A belt-driven axis of a screwdriving robot needs its drive shaft held on the end of the frame; there are three such axes a machine, so 180 a year. The shaft runs parallel to the mounting face, 27 mm out from it. Measured along the shaft from the travel belt's centre, the pulley ends at 13 mm, a 16 mm collar at 22 mm, and two 6001 bearings (28 mm outside) sit at 22 to 30 and 48 to 56 mm. The frame has M5 threads 20 mm either side of the shaft, at 25 and 48 mm. A motor plate lies against the far side at 56 mm, held by M4 screws 21 mm from the shaft toward the frame (±10 mm across) and 15 mm away from it (±11 mm). At peak, with the slack sides just taut, the travel belt pulls 240 N toward the frame, and a reduction belt at 75.5 mm pulls 167 N away.

Both belts load the shaft outside its bearings. The nearer bearing sees (240 x 52 + 167 x 23.5)/26 = 630 N and the other about 560 N the opposite way, so the two seats must be truly in line. I put both in one 28 mm bore, 34 mm deep, cut from one side in one setting.

The bore ends at a 5 mm shoulder with a 24 mm hole, which stops the first outer ring and clears the collar. The second ring comes flush with the open face, where the motor plate holds it.

The body is a block of 47 x 52 x 39 mm, milled from 6061 plate and anodised. It starts 4 mm clear of the pulley. Four M5 screws run right through it into the frame, passing the bearing bore with 3.2 mm of wall. Their heads are sunk in the outer face. The M4 threads for the motor plate are 10 mm deep.

The part in FreeCAD (millimetres):

```python
"""Bearing housing. Both bearings of the drive shaft lie in one seat; the motor plate closes it."""

import math
import FreeCAD as App
import Part
from FreeCAD import Vector

PULLEY_W = 26
SHAFT_OUT = 27
SPACER_L = 9
SLEEVE_L = 18
BEARING_D, BEARING_W = 28, 8  # 6001
HOUSING_FROM = 17
HOUSING_TO = PULLEY_W / 2 + SPACER_L + 2 * BEARING_W + SLEEVE_L
HOUSING_BOLTS = [(y, z) for y in (-20, 20) for z in (25, 48)]
HOUSING_SCREWS = [(-21, -10), (-21, 10), (15, -11), (15, 11)]
PITCH = {3: 0.5, 4: 0.7, 5: 0.8, 6: 1, 8: 1.25}
CLEARANCE = {3: 3.4, 4: 4.5, 5: 5.5, 6: 6.6, 8: 9}
COUNTERBORE = {3: 6.2, 4: 7.8, 5: 9.5, 6: 11, 8: 14}
HEAD_SUNK, LEAD_IN, DRILL_POINT = 0.4, 0.5, 0.3
DOWN = Vector(0, 0, -1)


def bore(shape, places, d, depth, way=DOWN):
    for at in places:
        shape = shape.cut(Part.makeCylinder(d / 2, depth, at, way))
    return shape


def drill(shape, places, d, depth, way=DOWN):
    """A blind hole that ends in the drill's point."""
    shape = bore(shape, places, d, depth, way)
    for at in places:
        shape = shape.cut(Part.makeCone(d / 2, 0, DRILL_POINT * d, at + way * depth, way))
    return shape


def tap(shape, places, m, depth, way=DOWN):
    """A blind tapped hole, drilled four pitches deeper than its thread."""
    shape = drill(shape, places, m - PITCH[m], depth + 4 * PITCH[m], way)
    return bore(shape, places, m, depth, way)


def counterbore(shape, places, m, through, way=DOWN):
    shape = bore(shape, places, CLEARANCE[m], through, way)
    return bore(shape, places, COUNTERBORE[m], m + HEAD_SUNK, way)


def countersink(shape, places, d, mouth, angle=90, way=DOWN):
    depth = (mouth - d) / 2 / math.tan(math.radians(angle / 2))
    for at in places:
        shape = shape.cut(Part.makeCone(mouth / 2, d / 2, depth, at, way))
    return shape


def seat(shape, places, d, depth):
    """An H7 seat with its lead-in."""
    shape = bore(shape, places, d, depth)
    return countersink(shape, places, d, d + 2 * LEAD_IN)


shaft = [Vector(0, 0, HOUSING_TO)]
bolts = [Vector(20, y, z) for y, z in HOUSING_BOLTS]
screws = [Vector(x, y, HOUSING_TO) for x, y in HOUSING_SCREWS]

housing = Part.makeBox(SHAFT_OUT + 20, 52, HOUSING_TO - HOUSING_FROM, Vector(-SHAFT_OUT, -52 / 2, HOUSING_FROM))
housing = bore(housing, shaft, BEARING_D - 4, HOUSING_TO)
housing = seat(housing, shaft, BEARING_D, 2 * BEARING_W + SLEEVE_L)
housing = counterbore(housing, bolts, 5, SHAFT_OUT + 20, Vector(-1, 0, 0))
housing = tap(housing, screws, 4, 10)

result = housing.removeSplitter()
Part.show(result)
```
